This is one of two crossing blades in tin snips for 1.2 mm mild steel; 100,000 are needed a year. Take the bolt's axis as datum, x back toward the hand and z = 0 as the cutting plane. A bolt with a 7.9 mm shank clamps the blade on to its partner with 200 N, over a thickness of 6 mm. Behind, a 5 mm screw at x = 58.5, y = 12 pins the blade in a handle channel 8 mm wide, centred on z = 0, and pushes with up to 1.8 kN. The handles' 2 mm walls, 4 mm off the cutting plane, sweep within 13 mm of a pivot that moves between x = 28 and 31 at y = 0. The jaw lies on the other side of the centre line from the tang. It must cut at least 38 mm a stroke, starting about 14 mm ahead of the bolt, hold the sheet from sliding out, and let the cut strip pass. At the tip it cuts with up to 1.5 kN.

A hard edge and a cranked body in one piece call for a forging. I use 42CrMo4, drop forged with 6° of draft and hardened through to 56 HRC. One heat treatment keeps it cheap but costs toughness, so samples need drop and proof tests.

The 6 mm boss lies wholly on one side of the cutting plane, while the channel is centred on it. A ramp therefore brings the tang back to centre, where its cheeks are milled to 7.8 mm. A scoop in the boss clears the handle's walls.

The edge is an arc from 14 mm to about 56.5 mm ahead of the bolt, which keeps the cutting angle from collapsing at the tip. It has a 60° bevel and serrations at 1 mm pitch, 0.2 mm deep, to hold the sheet. Behind a narrow land the inner face is relieved. From 25 mm outward the land rises, by 0.08 mm at the tip, so the edges press where they cross. The boss slopes down to the jaw for the strip.

The model, in CadQuery:

```python
"""Upper blade."""

from math import cos, radians, sin, tan
import cadquery as cq

EYE = (58.5, 12)
PIN_HOLE = 5.2
BOSS_T, TANG_T, DRAFT, BLADE_ROUND = 6, 6.8, 6, 1
TANG_END = [(40, 10, 40), (55, 6, 12), (64.5, 6, 5.5), (64.5, 18, 5.5), (46, 18, 20)]
HEEL = 8.5  # the back of the boss
BLADE = [(-12, 1.5, 2), (-8, -13.5, 3), (1.5, -13.5, 9), (HEEL, -5.5, 12), (HEEL, 3, 5), (23, 10, 20), *TANG_END, (32, 21.5, 25), (5, 21.5, 6)]
CRANK_ANGLE, CRANK_FROM, CRANK_TO = 37, 14.5, 19.5  # the ramp that sets the tang on the cutting plane
FACE_STEP = 1  # where the machined inner face meets the ramp
BROW_ANGLE, BROW_FROM, BROW_TO, BROW_DROP = 15, -8, -12, 2  # the slope from the boss down to the jaw
SCOOP, SCOOP_R = (19, 4), 10  # room for the handle's walls
PAD, PAD_L, PAD_W, PAD_DEEP = (25, 15), 17, 7, 0.8
CHEEK, CHEEK_PLAY = [(21, 5, 0), (70, 5, 0), (70, 22, 0), (48, 22, 0)], 0.2  # within this outline the tang is raised on both sides and milled to fill its channel
JAW = [(-56.7, 0, -1.4, 1.2), (-56.2, 1, -2.3, 2.1), (-54.5, 1.7, -3.1, 3), (-48, 2.3, -4.7, 4), (-39, 2.8, -6.5, 4.7),
       (-30, 3.1, -8.3, 5), (-21, 3.1, -10.3, 5.2), (-14, 2.8, -11.8, 5.2), (-9, 5, -12.9, 5.2), (-5, 8.5, -13, 5.2)]
LAND = [(-80, 1, 0), (-40, -2.5, 60), (-13, -3.5, 12), (12, -40, 0), (-80, -40, 0)]  # the inner face is relieved within this outline
RELIEF = (-3, -10, 0.9)
SET, SET_FROM = 0.08, -25  # from here to the tip the land is ground to rise toward the other jaw, so that the edges press where they cross
EDGE = [(-14, 2.2), (-35, 1.8), (-58, 0.3)]  # an arc through these, from the throat to the tip
RUN_OUT = 2  # the radius by which the bevel leaves the jaw at the throat
TOOTH_PITCH, TOOTH_DEEP = 1, 0.2
BEVEL = 60
BOLT_D = 8
BOLT_SINK = 8.6
SHEET, WIDTH = 2, 12
CHEEK_T = WIDTH - 2 * SHEET - CHEEK_PLAY


def polar(centre, length, angle):
    return centre[0] + length * cos(radians(angle)), centre[1] + length * sin(radians(angle))


def outline(corners):
    """A closed outline through corners (x, y, radius)."""
    sketch = cq.Workplane("XY")
    for i, (x, y, radius) in enumerate(corners):
        corner = cq.Vector(x, y, 0)
        back = (cq.Vector(*corners[i - 1][:2], 0) - corner).normalized()
        ahead = (cq.Vector(*corners[(i + 1) % len(corners)][:2], 0) - corner).normalized()
        half = back.getAngle(ahead) / 2
        start = corner + back * (radius / tan(half))
        end = corner + ahead * (radius / tan(half))
        middle = corner + (back + ahead).normalized() * (radius / sin(half) - radius)
        sketch = sketch.lineTo(start.x, start.y) if i else sketch.moveTo(start.x, start.y)
        if radius:
            sketch = sketch.threePointArc((middle.x, middle.y), (end.x, end.y))
    return sketch.close()


def quadrant(x, side, crown, high, full, lean):
    """A quarter of a section across X, from its side on Z = 0 to its crown. full: 0.55 is an ellipse, 1 nearly square."""
    return cq.Edge.makeBezier([
        cq.Vector(x, side, 0),
        cq.Vector(x, side + lean * (crown - side), full * high),
        cq.Vector(x, crown + full * (side - crown) * (1 - lean), high),
        cq.Vector(x, crown, high),
    ])


def jaw_section(x, inner, outer, high):
    ridge = inner + 0.55 * (outer - inner)
    return cq.Wire.assembleEdges([
        quadrant(x, inner, ridge, high, 0.65, 0.27),
        quadrant(x, outer, ridge, high, 0.75, 0.15),
        cq.Edge.makeLine(cq.Vector(x, outer, 0), cq.Vector(x, inner, 0)),
    ])


def across(point, angle):
    """The upright plane through a point whose normal lies at that angle to X."""
    return cq.Plane(origin=(*point, 0), xDir=(*polar((0, 0), 1, angle + 90), 0), normal=(*polar((0, 0), 1, angle), 0))


def bar(plane, points):
    """A long bar of that section, reaching 50 to either side of the plane."""
    return cq.Workplane(plane).workplane(offset=-50).polyline(points).close().extrude(100)


def slanted(sketch, path):
    """The outline carried straight along a path."""
    return cq.Solid.extrudeLinear(cq.Face.makeFromWires(sketch.val()), path)


def blade_slab(high):
    return outline(BLADE).extrude(high, taper=DRAFT).faces(">Z").edges().fillet(BLADE_ROUND)


def tang_cheeks(high):
    cheek = blade_slab(BOSS_T).intersect(outline(CHEEK).extrude(high, taper=DRAFT))
    return cheek.mirror("XY", union=True)


def make_forging():
    """Both blades are cut from this forging."""
    tang, crank = TANG_T / 2, across((0, 0), CRANK_ANGLE - 90)
    ramp = bar(crank, [(CRANK_FROM, BOSS_T), (2 * CRANK_TO - CRANK_FROM, TANG_T - BOSS_T), (80, TANG_T - BOSS_T), (80, BOSS_T)])
    brow = bar(across((0, 0), BROW_ANGLE - 90), [(BROW_FROM, BOSS_T), (BROW_TO, BOSS_T), (BROW_TO, BOSS_T - BROW_DROP)])
    scoop = cq.Solid.makeCone(SCOOP_R, SCOOP_R + 2, 4, cq.Vector(*SCOOP, tang - 1), cq.Vector(0, 0, 1))
    inner_face = bar(crank, [(-30, -tang), (CRANK_TO, -tang), (CRANK_FROM, -FACE_STEP), (CRANK_FROM, 0), (-30, 0)])
    jaw = cq.Solid.makeLoft([jaw_section(*row) for row in JAW])
    pad = cq.Workplane("XY", origin=(*PAD, tang)).slot2D(PAD_L, PAD_W).extrude(-PAD_DEEP, taper=30)
    return (
        blade_slab(BOSS_T)
        .cut(ramp)
        .cut(brow)
        .cut(scoop)
        .union(blade_slab(tang))
        .union(blade_slab(tang).mirror("XY"))
        .cut(inner_face)
        .union(tang_cheeks(CHEEK_T / 2))
        .union(jaw)
        .cut(slanted(outline(LAND), cq.Vector(*RELIEF)))
        .cut(pad)
        .cut(pad.mirror("XY"))
    )


def cutting_edge(deep):
    """The crests and roots of the serration, from the throat to the tip."""
    arc = cq.Edge.makeThreePointArc(*[cq.Vector(*point, 0) for point in EDGE])
    count = 2 * round(arc.Length() / TOOTH_PITCH)
    points = [arc.positionAt(i / count) for i in range(count + 1)]
    return [(p.x, p.y - deep * (i % 2)) for i, p in enumerate(points)]


def faces_at(part, z):
    return [f for f in part.faces().vals() if abs(f.Center().z - z) < 0.01 and abs(f.normalAt().z) > 0.999]


def jaw_set(forging):
    """The wedge by which the land stands proud of the cutting plane."""
    tip = EDGE[-1][0]
    land = [cq.Solid.extrudeLinear(face, cq.Vector(0, 0, -2 * SET)) for face in faces_at(forging, 0)]
    wedge = bar("XZ", [(SET_FROM, 0), (tip, 0), (tip, -SET)])
    return cq.Workplane("XY").newObject(land).combine().intersect(wedge)


throat, tip, lean = EDGE[0], EDGE[-1], cq.Vector(0, -cos(radians(BEVEL)), sin(radians(BEVEL)))
forging = make_forging()
bevel = (
    cq.Workplane("XY", origin=(-lean.x, -lean.y, -lean.z))
    .polyline([*cutting_edge(TOOTH_DEEP), (tip[0], BOSS_T), (throat[0], BOSS_T)])
    .close()
)
run_out = cq.Solid.makeCone(
    RUN_OUT, RUN_OUT + BOSS_T / tan(radians(BEVEL)), BOSS_T, cq.Vector(throat[0], throat[1] + RUN_OUT, 0), cq.Vector(0, 0, 1)
)
blade = forging.union(jaw_set(forging)).cut(slanted(bevel, lean * (BOSS_T + 2))).cut(run_out)
blade = (
    blade.copyWorkplane(cq.Workplane("YX"))
    .cskHole(BOLT_D, BOLT_SINK, 90)
    .copyWorkplane(cq.Workplane("XY", origin=(0, 0, BOSS_T)))
    .cskHole(BOLT_D, BOLT_SINK, 90)
    .moveTo(*EYE)
    .hole(PIN_HOLE)
)

result = blade
```
